A robot's upper arm rolls about its own length. Design the bearing housing for that joint, which also shows as a bright ring between a black link and a pink sleeve. Eighty a year, two a robot.

Datum: the top face, z up. The link above is 46 mm across. Its 28 mm spigot reaches 2 mm down, and M3 screws come through it on an 18 mm radius at (11.6, ±13.8) and (−12.7, ±12.7). Two bearings, 15 x 28 x 7, sit 2 to 9 and 27 to 34 mm down, kept apart by loose spacer tubes 18 mm long, one between the outer rings and one between the inner. A cable plug of 11 x 5 mm must pass at x = −18.

From 19 mm down the sleeve turns round you, 52 mm wide inside. The shaft widens 48 mm down. A 5 mm pin through it, 39.5 mm down, reaches 14.5 mm out on one side, toward +x at mid-travel. It swings ±60° and must be stopped at 65°, against 15 N m from a guest. Bending is 4 N m.

Both bearings sit in one 28 mm bore, cut in one setting so that they line up. Their centres are 25 mm apart, so 4 N m of bending puts 160 N on each. I turn the piece from 6061-T6 and polish it.

The top 18 mm is 53 mm across: this is the ring that shows, standing 3.5 mm proud of the link. Below it the body drops to 46 mm and runs on inside the sleeve. A 24 mm lip at the bottom holds the lower bearing.

Under the lip a nose, 29 mm outside and 6 mm high, is milled away round +x. The faces left over meet the pin flat at 65° either way. Under 15 N m the pin presses with 15 / 0.0130 = 1,150 N along a line 2.5 mm long, so a hard twist can leave a shallow dent there.

A 14 x 6 mm slot passes the plug. The four M3 threads are 9.5 mm deep, and their uneven pattern lets the link fit one way only.

The model, in FreeCAD:

```python
"""Bright ring."""

import math
import FreeCAD as App
import Part
from FreeCAD import Vector

Z = Vector(0, 0, 1)


def bearing_of(r, angle):
    """The point at radius r, so many degrees from -y toward +x."""
    return (r * math.sin(math.radians(angle)), -r * math.cos(math.radians(angle)))


PITCH = {2.5: 0.45, 3: 0.5, 4: 0.7, 5: 0.8, 6: 1.0, 8: 1.25}
TAP_DRILL = {2.5: 2.05, 3: 2.5, 4: 3.3, 5: 4.2, 6: 5.0, 8: 6.8}
BEARINGS = {"6902": (15, 28, 7, 19.2), "6705": (25, 32, 4, 27.5), "6805": (25, 37, 7, 28.8)}  # bore, outside, width, inner ring
LEAD_IN = 0.5
OVERRUN = 5
RING_D = 53
RING_H = 18
WRIST_D = 46
RING_DEPTH = 36  # the bright ring runs on inside the arm's cover, so that its bearings stand 25 apart
ROLL_SCREWS = [bearing_of(18, s * a) for s, angles in ((1, (40, 140)), (-1, (45, 135))) for a in angles]  # uneven, so that the link fits one way only
ROLL_WAY, ROLL_WAY_SIZE = 18, (14, 6)  # a slot that lets a finished lead through with its plug
ROLL_NOSE, ROLL_MOUTH, ROLL_PIN = (29, 6), 24, (5, 24)  # the end stop: the housing's nose, its bore, and a hardened pin through both walls of the shaft, at 430 MPa under 15 N m
ROLL_LIP = 2
ARM_RANGES = ((-30, 120), (0, 75), (-60, 60), (0, 100), (-90, 90))  # the controller's limits for the arm's five joints, in degrees; the third pair is this joint's


def level(points, z):
    return [Vector(x, y, z) for x, y in points]


def drill(shape, starts, way, d, depth):
    return shape.cut([Part.makeCylinder(d / 2, depth, at, way) for at in starts])


def tap_blind(shape, starts, way, d, depth):
    """A thread, and its core hole three pitches deeper."""
    shape = drill(shape, starts, way, d, depth)
    return drill(shape, starts, way, TAP_DRILL[d], depth + 3 * PITCH[d])


def stepped(start, *steps, inside=False, edge=LEAD_IN):
    """(radius, z) along a shaft or bore, from steps (diameter, end). Outer corners get a chamfer; a circlip's groove stays sharp."""
    out, sign = [], -1 if inside else 1
    spans = list(zip([start] + [end for _, end in steps], steps))
    for k, (z0, (d, z1)) in enumerate(spans):
        def broken(other):
            if not 0 <= other < len(spans):
                return True
            return sign * (d - spans[other][1][0]) / 2 > edge + 0.6 and z1 - z0 > 2 * edge and not (inside and d < 15)
        out += [(d / 2 - sign * edge, z0), (d / 2, z0 + edge)] if d and broken(k - 1) else [(d / 2, z0)]
        out += [(d / 2, z1 - edge), (d / 2 - sign * edge, z1)] if d and broken(k + 1) else [(d / 2, z1)]
    return out


def half_section(outside, inside):
    """The face that a turned piece is revolved from."""
    points = [Vector(r, 0, z) for r, z in outside + inside[::-1]]
    return Part.Face(Part.makePolygon(points + points[:1]))


UPPER_ROLL = (RING_D, RING_DEPTH, ARM_RANGES[2][1] + OVERRUN)  # housing's diameter and depth, the angle at which the pin meets its nose


def cable_way(top, depth):
    length, width = ROLL_WAY_SIZE
    r = width / 2
    s = length / 2 - r
    x = -ROLL_WAY
    a, b = Vector(x + r, -s, top), Vector(x + r, s, top)
    c, d = Vector(x - r, s, top), Vector(x - r, -s, top)
    way = Part.Wire([
        Part.LineSegment(a, b).toShape(),
        Part.Arc(b, Vector(x, s + r, top), c).toShape(),
        Part.LineSegment(c, d).toShape(),
        Part.Arc(d, Vector(x, -s - r, top), a).toShape(),
    ])
    return Part.Face(way).extrude(Vector(0, 0, -depth))


def roll_housing_profile(d, depth):
    nose, end = ROLL_NOSE[0], -depth - ROLL_NOSE[1]
    outside = stepped(end, (nose, -depth), *[(WRIST_D, -RING_H)] * (depth > RING_H), (d, 0))
    return outside, stepped(end, (ROLL_MOUTH, ROLL_LIP - depth), (BEARINGS["6902"][1], 0), inside=True, edge=0.3)


def stop_face(stop, side, along):
    """A point in the plane of a nose's stop face, against which the pin lies flat once it has turned by stop."""
    point = App.Rotation(Z, side * stop).multVec(Vector(along, side * ROLL_PIN[0] / 2, 0))
    return (point.x, point.y)


def roll_housing(d, depth, stop):
    """What is left of its nose stops the shaft's pin, before the cable winds up."""
    ring = half_section(*roll_housing_profile(d, depth)).revolve(Vector(0, 0, 0), Z, 360)
    points = level([stop_face(stop, -1, 0), stop_face(stop, -1, d), (d, -d), (d, d), stop_face(stop, 1, d), stop_face(stop, 1, 0)], -depth)
    gap = Part.Face(Part.makePolygon(points + points[:1]))
    ring = ring.cut(gap.extrude(Vector(0, 0, -ROLL_NOSE[1])))
    ring = tap_blind(ring, level(ROLL_SCREWS, 0), Vector(0, 0, -1), 3, 9.5)
    return ring.cut(cable_way(0, depth)).removeSplitter()


result = roll_housing(*UPPER_ROLL)
Part.show(result)
```
